At the top of a robot's arch, two front and two rear frame members meet end to end, with a 2 mm gap. Your part joins them from below and carries what sits in the roof.

The origin is the middle of the arch, x across and y to the rear. The members are 10 mm wide, at x ±50, with M4 threads in their undersides at y ±12 and ±46. A roof cover comes down on four 14 mm square pads at (±92, ±28), held by M4 screws from below. A camera that looks up stands on top, with M3 screws on a 30 mm square centred at y 18. A 2 mm lining must lie flat against the underside. The cover's inside is at x ±115. The columns stand about 400 mm apart, and someone may lean on the roof with 100 N. Build rate: 300 a year.

Joining four bar ends in one plane asks for a flat plate with accurate holes, so it is laser cut from 4 mm aluminium 6061-T6, then countersunk and tapped.

A lean of 100 N in the middle of a 400 mm span gives at most 100 x 400 / 4 = 10,000 N mm. At the inner screw rows two 9 mm countersinks leave 190 mm of the plate's 208 mm width. That section has 190 x 4² / 6 = 507 mm³, so the stress is about 20 MPa, even if the plate took it alone.

Each member is held by two screws, 34 mm apart, so it can't turn at the joint. Their heads are sunk in the underside, where the lining has to lie flat. In 4 mm the countersink still leaves 1.75 mm of straight hole. The plate is 112 mm long to reach past the outer screws. The roof pads get 4.5 mm clearance holes, and the camera screws into M3 threads in the plate.

The part in CadQuery (millimetres):

```python
"""Top plate."""

import cadquery as cq

CLEAR = {3: 3.4, 4: 4.5, 5: 5.5, 6: 6.6, 8: 9}  # ISO 273 medium
SUNK_HEAD = {4: 9, 5: 11.2}  # ISO 10642
ROOF_WINDOW_Y = 18
RIB_X = 50
CROSS_T = 4
CROSS_HALF = 104
TOP_SCREW_Y, TOP_PLATE_HALF = (12, 46), 56
BOSS_X = 92
TOP_BOSS_Y = 28
CEILING_CAMERA_PITCH = 30


def grid(dx, dy, x=0, y=0):
    """The four corners of a hole pattern."""
    return [(x + i * dx / 2, y + j * dy / 2) for i in (-1, 1) for j in (-1, 1)]


ROOF_SCREWS = grid(2 * BOSS_X, 2 * TOP_BOSS_Y)
TOP_SCREWS = [point for y in TOP_SCREW_Y for point in grid(2 * RIB_X, 2 * y)]


def pierced(width, height, corner, thickness, holes):
    """A plate with holes given as (diameter, points). A hole of a screw's own size is tapped."""
    plate = (
        cq.Workplane("XY")
        .box(width, height, thickness, centered=(True, True, False))
        .edges("|Z")
        .fillet(corner)
    )
    for diameter, points in holes:
        plate = plate.faces(">Z").workplane(origin=(0, 0, 0)).pushPoints(points).hole(diameter)
    return plate


def cross_plate(width, height, corner, holes, sunk):
    """Its countersunk face lies on the liner."""
    return (
        pierced(width, height, corner, CROSS_T, holes)
        .faces("<Z")
        .workplane(origin=(0, 0, 0))
        .pushPoints(sunk)
        .cskHole(CLEAR[4], SUNK_HEAD[4], 90)
    )


CEILING_CAMERA_SCREWS = grid(CEILING_CAMERA_PITCH, CEILING_CAMERA_PITCH, y=ROOF_WINDOW_Y)

holes = [(CLEAR[4], ROOF_SCREWS), (3, CEILING_CAMERA_SCREWS)]

result = cross_plate(2 * CROSS_HALF, 2 * TOP_PLATE_HALF, 6, holes, TOP_SCREWS)
```
